A robot hand stands on a bench for shows and tests. This is the column between its foot and its wrist, 200 a year.

The wrist is 60 mm across, and the column should continue that line. From the foot's top face to the wrist is 122 mm. Foot and cap each enter the column with a round plug, 55.54 mm in diameter and 10 mm long. Each plug has three M3 threads pointing outward, at 0°, 90° and 180°, in the middle of its length. The screws are countersunk M3 x 8 and mustn't stand out.

The supply comes in at the rear (90°), 36 mm above the lower end, through a panel connector with an M12 x 1 thread. Its leads run up inside to the hand.

The worst load is 10 N sideways at the fingertips, 247 mm above the wrist. The column is seen from all sides and often handled.

The load is small. At the lower end it gives 10 N x 369 mm = 3.7 N m, and the tube, 60 x 55.6 mm at its seat, has a section modulus of about 5,570 mm³, so the stress is 0.7 MPa. Looks, screws and the connector decide the wall.

I start from 6061-T6 tube, 2½ inch outside with a ¼ inch wall (63.5 x 50.8 mm), which leaves metal to turn off inside and out. Almost 60% of it becomes chips; of a solid bar it would be 85%. 2 inch schedule 10 pipe is nearer the size, but at a nominal 60.3 x 54.8 mm it leaves under 0.2 mm a side outside and nothing in the bore, less than its tolerances on size and roundness. Black anodising gives a surface that stands handling.

The bore is 54.8 mm. At both ends it opens to 55.6 mm, which leaves 0.06 mm of play on the plugs. The lower seat is 11 mm deep, 1 mm more than its plug.

Six cross holes of 3.4 mm have 90° countersinks of 7.2 mm. At 6.72 mm, the width of a head, they would let the screws stand out: the round surface falls away by 0.19 mm at the sides of a head, and the head's edges could stand out by as much. 7.2 mm sinks the heads 0.24 mm deeper, which puts their edges 0.05 mm under the surface; at 2.1 mm they still lie in the 2.2 mm wall of the seats. The 2.6 mm wall also carries the M12 x 1 thread for the connector directly.

The part in OpenSCAD (millimetres):

```openscad
// Post.

$fn = 180;
eps = 0.01;

SEAM_Z = 130;
POST_D = 60;
POST_BORE = 54.8;
POST_SEAT = 55.6;
PLUG_H = 10;
POST_SCREW_ANGLES = [0, 90, 180];
SOCKET_Z = 36;
FOOT_T = 8;

POST_L = SEAM_Z - FOOT_T;
POST_SCREW_Z = [PLUG_H / 2, POST_L - PLUG_H / 2];

// A round body about z from its half section [diameter, z].
module turned(profile) {
    rotate_extrude()
        polygon([for (p = profile) [p[0] / 2, p[1]]]);
}

// A hole up along z; sink is the diameter of a 90 degree countersink or lead-in.
module drill(d, depth, sink = 0) {
    mouth = sink > 0
        ? [[sink, -eps], [sink, 0], [d, (sink - d) / 2]]
        : [[d, -eps]];
    turned(concat([[0, -eps]], mouth, [[d, depth], [0, depth]]));
}

// Puts its children on a diameter, with their z pointing inward.
module radial(d, z, angle) {
    rotate([0, 0, angle])
        translate([d / 2, 0, z])
            rotate([0, -90, 0])
                children();
}

module post() {
    seats = [
        [POST_SEAT, POST_L],
        [POST_SEAT, POST_L - PLUG_H],
        [POST_BORE, POST_L - PLUG_H],
        [POST_BORE, PLUG_H + 1],
        [POST_SEAT, PLUG_H + 1],
        [POST_SEAT, 0]
    ];
    difference() {
        turned(concat([[POST_D, 0], [POST_D, POST_L]], seats));
        for (z = POST_SCREW_Z, angle = POST_SCREW_ANGLES)
            radial(POST_D, z, angle)
                drill(3.4, 6, 7.2);  // wider than the heads, as the round surface falls away beside them
        radial(POST_D, SOCKET_Z, 90)
            drill(12, 7);  // M12 x 1
    }
}

post();
```
